Hot grease drips out of a grill's bowl and has to be caught, carried away and tipped out without tools. The datum is the centre of the drain in the bowl's floor; y points to the rear, in mm.

1. The drain is a hole 58 across.
2. Two rails hang under the bowl, from y −50 to y 90. Each has a slot, 3.7 high, open toward the middle. The slots' floors are 64 below the bowl. Their closed sides are 82 apart, the inner edges of their lower lips 69 apart.
3. The piece comes out to the rear, between two legs 93 apart at that height.
4. It holds at least 0.25 litre.
5. It must not slide out when the cart is rolled, and must stop in the right place when pushed home.
6. It is washed often and stays outdoors. 60,000 a year.

Grease at cooking heat rules out a cheap plastic, and it must wash clean, so the tray is drawn from 0.6 mm steel and enamelled.

The pan is 62 mm wide, just over the drain and inside the 69 mm between the lips. At 176 mm long and 32 mm deep it holds just over 0.3 litre to the brim. Its walls slope 2 degrees, with 15 mm corners and a 6 mm radius at the floor, for the draw.

The flange is 79 mm wide and runs in the slots, so the tray can't tip out when it is half drawn. At the rear it widens to 86 mm. These ears stop against the rails' ends, and the tab behind them is the grip; it still passes between the legs.

Ahead of the rails a bead, pressed 2 mm down across the flange, drops in and holds the tray. Flange and bead together are 2.6 mm high, so they pass through the 3.7 mm slots once a pull on the grip has made the bead's sloping rear side climb onto the rails.

The part in CadQuery (millimetres):

```python
"""Grease tray.

The origin lies on the floors of the rails' slots: 38 to the rear of the drain's centre and 64 below the bowl. y points to the rear and z up.
"""

from math import radians, tan
import cadquery as cq

RAIL_X = 41
RAIL_Y = 20
RAIL_L = 140
TRAY_T = 0.6
TRAY_W = 62
TRAY_L = 176
TRAY_H = 32
TRAY_Y = 38
CATCH_Y = -TRAY_L / 2 - 8
CATCH_H = 2


def rounded(plane, corners, reach):
    """The prism over corners (x, y) or (x, y, radius), by reach to both sides of the plane."""
    base = cq.Workplane(plane).workplane(offset=-reach)
    body = base.polyline([c[:2] for c in corners]).close().extrude(2 * reach)
    for x, y, *radius in corners:
        if radius:
            at = base.plane.toWorldCoords((x, y, reach)).toTuple()
            body = body.edges(cq.selectors.NearestToPointSelector(at)).fillet(radius[0])
    return body


def beside(line, t):
    """The line of corners that runs t to the left of the given one."""
    ways = [(cq.Vector(*b[:2]) - cq.Vector(*a[:2])).normalized() for a, b in zip(line, line[1:])]
    other = []
    for corner, u, v in zip(line, ways[:1] + ways, ways + ways[-1:]):
        at = cq.Vector(*corner[:2]) + cq.Vector(-u.y - v.y, u.x + v.x) * (t / (1 + u.dot(v)))
        other.append((at.x, at.y, *(r - t if u.cross(v).z > 0 else r + t for r in corner[2:])))
    return other


CATCH = [(CATCH_Y - 6, 0), (CATCH_Y - 4, 0, 1), (CATCH_Y - 1.5, -CATCH_H, 1.6), (CATCH_Y, -CATCH_H, 1.6), (CATCH_Y + 3.5, 0, 1), (CATCH_Y + 4.2, 0)]


def tray_section(inset):
    """The pan's outline, set in from the rim."""
    return cq.Sketch().rect(TRAY_W - 2 * inset, TRAY_L - 2 * inset).vertices().fillet(15 - inset)


def tray_body(inset):
    """The tray's pan under a plate, with its faces set in from the outside."""
    rim = tray_section(inset)
    floor = tray_section(inset + TRAY_H * tan(radians(2))).moved(cq.Location((0, 0, -TRAY_H)))
    plate = cq.Workplane("XY", origin=(0, 0, inset)).box(
        TRAY_W + 90, TRAY_L + 120, 10, centered=(True, True, False)
    )
    mouth = cq.selectors.BoxSelector(
        (-TRAY_W / 2 - 1, -TRAY_L / 2 - 1, inset - 0.1), (TRAY_W / 2 + 1, TRAY_L / 2 + 1, inset + 0.1)
    )
    pan = (
        cq.Workplane("XY", origin=(0, 0, inset))
        .placeSketch(rim, floor)
        .loft(ruled=True)
        .faces("<Z")
        .edges()
        .fillet(6 - inset)
        .union(plate)
        .edges(mouth)
        .fillet(3 + inset)
    )
    catch = [*beside(CATCH, inset), (CATCH[-1][0], 5), (CATCH[0][0], 5)]
    return pan.union(rounded("YZ", catch, TRAY_W / 2 + 45))


stop, grip = RAIL_Y + RAIL_L / 2 - TRAY_Y + 0.2, TRAY_L / 2 + 24
half = [(RAIL_X - 1.5, CATCH_Y - 9, 5), (RAIL_X - 1.5, stop), (RAIL_X + 2, stop, 1), (RAIL_X + 2, grip, 12)]
outline = half + [(-x, *rest) for x, *rest in half[::-1]]

result = tray_body(0).cut(tray_body(TRAY_T)).intersect(rounded("XY", outline, 2 * TRAY_H))
```
